A clockwork toy car jumps after a set run, and this cam times it. It sits loose on a 1.8 mm steel pin; outward from the arbor's end, the pin's head begins at 2.3 mm. A wrap spring, 2.2 mm across and starting at 0.8 mm, turns the cam anticlockwise seen from outside, by a 0.2 mm leg that is bent outward for 1.5 mm.

An acetal finger, 0.7 mm wide, rests 2.7 mm above the axis, 16 mm from its rocker's pivot. When the motor is wound, the cam must park against it. After about 300° of forward turn it must have lifted the finger by 1.1 mm, and before a full turn by at least 1.7 mm, against about 0.4 N. Then the finger must be able to drop to 1.7 mm from the axis. The rocker's arm runs beside the cam from 1.55 mm outward, with up to 0.35 mm of side play. 200,000 a year.

A snail does both jobs: its ramp lifts the finger, and its step parks against it. The base circle has a radius of 1.7 mm, so the finger can drop fully. The ramp takes 250°. It passes 3.85 mm at 55° before the step, which lifts the finger by 1.1 mm after about 300° of turn, and ends at 4.8 mm, for a lift of 2.1 mm. The slow rise keeps the torque small.

PA6 slides well on the acetal finger and on steel. The cam is moulded as a flat plate, 1.3 mm thick, which leaves 0.15 mm to the rocker's arm. Side play can use that up, so the ramp's outer rim leans in by 0.4 mm and the lobe slips in beside the arm.

The bore is 1.88 mm. A 2.4 mm seat, 0.6 mm deep, takes the first turns of the wrap spring, and a groove 0.35 mm wide holds its leg and so drives the cam.

The part in CadQuery (millimetres):

```python
"""Timer cam, about its own axis. z points outward, with the arbor's end at z = 3.95; the finger rests on the +y side."""

from math import cos, radians, sin
import cadquery as cq

CLOSE_PLAY = 0.08  # on the diameter, between the cam's bore and its pin
CAM_R, CAM_W = 1.7, (4.05, 5.35)
CAM_LEAD_IN = 0.4  # on the cam's rim and on the rocker's arm, so that the lobe always slips in beside the arm
CAM_RISE = [(0, 4.8), (25, 4.35), (55, 3.85), (110, 3.3), (175, 2.7), (215, 2.2), (250, CAM_R)]  # degrees before the step, and radius
CAM_PIN_D = 1.8
CLUTCH_SEAT_D, CLUTCH_SEAT_W, CLUTCH_GROOVE = 2.4, 4.75, 0.35
CLUTCH_LEGS, CLUTCH_LEG_ANGLES = (1.5, 2), (150, -48)  # the first drives the cam; the second meets the finger's face squarely, and opens the clutch
CLUTCH_SPRING = dict(wire=0.2, radius=0.99, turns=5, pitch=0.22, crank=0.4)  # wraps tight as the car runs; slips at 0.4 N mm when wound, or held by its outer leg


def polar(centre, radius, angle):
    return (centre[0] + radius * cos(radians(angle)), centre[1] + radius * sin(radians(angle)))


ORIGIN = (0, 0)


def level(z):
    return cq.Workplane("XY", origin=(0, 0, z))


def snail(w, inset=0):
    """The cam's outline at w, with its ramp set in by inset."""
    ramp = [polar(ORIGIN, max(radius - inset, CAM_R), 90 + angle) for angle, radius in CAM_RISE]
    base_middle = polar(ORIGIN, CAM_R, 90 + (CAM_RISE[-1][0] - 360) / 2)
    return (
        level(w)
        .moveTo(0, CAM_R)
        .lineTo(*ramp[0])
        .spline(ramp[1:], includeCurrent=True)
        .threePointArc(base_middle, (0, CAM_R))
        .close()
        .val()
    )


def make_timer_cam():
    """A snail, loose on the cam pin and turned by the clutch spring's inner leg. Winding parks its step against the rocker's finger."""
    crank, leg_angle = CLUTCH_SPRING["crank"], CLUTCH_LEG_ANGLES[0]
    land = CAM_W[1] - CAM_LEAD_IN
    blank = cq.Solid.makeLoft([snail(CAM_W[0]), snail(land), snail(CAM_W[1], CAM_LEAD_IN)], True)

    bore = level(CAM_W[0]).circle((CAM_PIN_D + CLOSE_PLAY) / 2).extrude(2)
    seat = level(CLUTCH_SEAT_W).circle(CLUTCH_SEAT_D / 2).extrude(1)

    root = polar(polar(ORIGIN, CLUTCH_SPRING["radius"], leg_angle), crank, leg_angle - 90)
    length = crank + CLUTCH_LEGS[0]
    groove = (
        level(CLUTCH_SEAT_W)
        .pushPoints([polar(root, length / 2, leg_angle)])
        .slot2D(length + CLUTCH_GROOVE, CLUTCH_GROOVE, leg_angle)
        .extrude(1)
    )
    return cq.Workplane(obj=blank).cut(bore).cut(seat).cut(groove)


result = make_timer_cam()
```
